A seam sensor of 0.7 kg has to be held beside a robot's welding torch, and stay aligned with it. 300 a year.

On the torch's axis, an insulating disc and a torch mount, both 104 mm in diameter, face each other. Your part goes between them. A 50 mm spigot, four M5 screws on an 88 mm circle (at 45° to the sensor's direction) and a 5 mm dowel, 44 mm out toward the sensor, pass through it.

The sensor is a box 70 mm wide and 97 mm long, with M4 threads in its base 38 and 74 mm from the rear edge and 12 mm either side of the middle. Its base leans forward by 58° from the disc's face. The rear edge of the base is 116 mm from the axis and 24 mm in front of that face. A straight plug, 15 mm thick and 50 mm long, comes out of the rear, 17.5 mm above the base. Allow for 3 g.

The two faces differ only by one angle, so a single plate with one bend joins them without a weld or a joint that could slip. It is 6 mm 5052-H32, which folds at a 9 mm radius and stays light at the end of the arm.

The foot is a 110 mm round with a 50.3 mm hole for the spigot. The dowel, in a 5.3 mm hole, sets its direction. From there the plate narrows to 60 mm and carries four holes for the sensor.

The plug points back at the plate. A 62 x 28 mm window lets it through, right across the bend, which leaves two strips 16 mm wide. They are the weak point: 0.7 kg at 3 g is 21 N, and on a 90 mm lever that gives 1.9 N m over 192 mm³, or 10 MPa.

The blank is laser-cut with all its holes, bent, tumbled and painted.

The part in FreeCAD (millimetres):

```python
"""Sensor bracket."""

import math
import FreeCAD as App
import Part
from FreeCAD import Vector

CLEAR = {3: 3.4, 4: 4.5, 5: 5.5, 6: 6.6, 8: 9, 10: 11, 12: 13.5, 16: 17.5}


def polar(radius, angle):
    return radius * math.cos(math.radians(angle)), radius * math.sin(math.radians(angle))


def bolt_circle(d, count):
    return [polar(d / 2, 180 / count + 360 * k / count) for k in range(count)]


def grid(dx, dy, x=0, y=0):
    return [(x + i * dx / 2, y + j * dy / 2) for i, j in ((-1, -1), (1, -1), (1, 1), (-1, 1))]


def box_corners(x0, x1, y0, y1, r):
    return [(x0 + r, y0 + r, r), (x1 - r, y0 + r, r), (x1 - r, y1 - r, r), (x0 + r, y1 - r, r)]


def tangents(circles):
    """The straight runs of an outline that wraps anticlockwise round circles (x, y, r); a negative r is a hollow."""
    runs = []
    for (x0, y0, r0), (x1, y1, r1) in zip(circles, circles[1:] + circles[:1]):
        a = math.atan2(y1 - y0, x1 - x0) - math.acos((r0 - r1) / math.hypot(x1 - x0, y1 - y0))
        runs.append((Vector(x0 + r0 * math.cos(a), y0 + r0 * math.sin(a), 0),
                     Vector(x1 + r1 * math.cos(a), y1 + r1 * math.sin(a), 0), a))
    return runs


def outline(circles):
    runs, edges = tangents(circles), []
    for (x, y, r), (_, start, a), (end, on, b) in zip(circles, runs[-1:] + runs, runs):
        middle = a + ((b - a) % math.tau if r > 0 else -((a - b) % math.tau)) / 2
        through = Vector(x + r * math.cos(middle), y + r * math.sin(middle), 0)
        edges.append(Part.Arc(start, through, end).toShape())
        edges.append(Part.LineSegment(end, on).toShape())
    return Part.Face(Part.Wire(edges))


BRACKET_T = 6
MOUNT_D = 104
MOUNT_PILOT = 50
MOUNT_SCREWS = bolt_circle(88, 4)
MOUNT_DOWEL = (0, -44)


def clear_holes(points, size):
    return [(x, y, CLEAR[size]) for x, y in points]


def blank(thickness, circles, holes, windows):
    """The flat sheet; holes are (x, y, d)."""
    tools = [Part.makeCylinder(d / 2, thickness, Vector(x, y, 0)) for x, y, d in holes]
    tools += [outline(window).extrude(Vector(0, 0, thickness)) for window in windows]
    return outline(circles).extrude(Vector(0, 0, thickness)).cut(tools)


def k_factor(thickness, radius):
    return 0.38 if radius <= thickness else 0.43


def allowance(thickness, angle, radius):
    return math.radians(angle) * (radius + k_factor(thickness, radius) * thickness)


def past_bend(thickness, x, angle, radius):
    """Where the flat beyond a bend goes."""
    half, axis_z = allowance(thickness, angle, radius) / 2, thickness + radius
    return (App.Placement(Vector(x - half, 0, axis_z), App.Rotation(Vector(0, 1, 0), -angle))
            * App.Placement(Vector(-x - half, 0, -axis_z), App.Rotation()))


SENSOR_BEND, SENSOR_AT = (106, 58, 9), 128  # bend (x, angle, radius)
SENSOR_SCREWS = grid(36, 24, 56)

flat = blank(BRACKET_T,
             [(0, 0, MOUNT_D / 2 + 3), (78, -50, -20), (205, -24, 6), (205, 24, 6), (78, 50, -20)],
             [(0, 0, MOUNT_PILOT + 0.3), *clear_holes(MOUNT_SCREWS, 5), (-MOUNT_DOWEL[1], 0, 5.3),
              *clear_holes([(x + SENSOR_AT, y) for x, y in SENSOR_SCREWS], 4)],
             [box_corners(62, 124, -14, 14, 6)])  # the sensor's plug passes through the window

x, angle, radius = SENSOR_BEND
half = allowance(BRACKET_T, angle, radius) / 2

# the flat on either side of the bend
base = flat.common(Part.makeBox(400, 200, 50, Vector(x - half - 400, -100, -1)))
leg = flat.common(Part.makeBox(400, 200, 50, Vector(x + half, -100, -1)))
leg = leg.transformed(past_bend(BRACKET_T, x, angle, radius).toMatrix())

# the bend, one strip on each side of the window
ends = [f for f in base.Faces if f.CenterOfMass.x > x - half - 0.001]
strips = [end.revolve(Vector(x - half, 0, BRACKET_T + radius), Vector(0, -1, 0), angle) for end in ends]

result = base.multiFuse(strips + [leg]).removeSplitter()
Part.show(result)
```
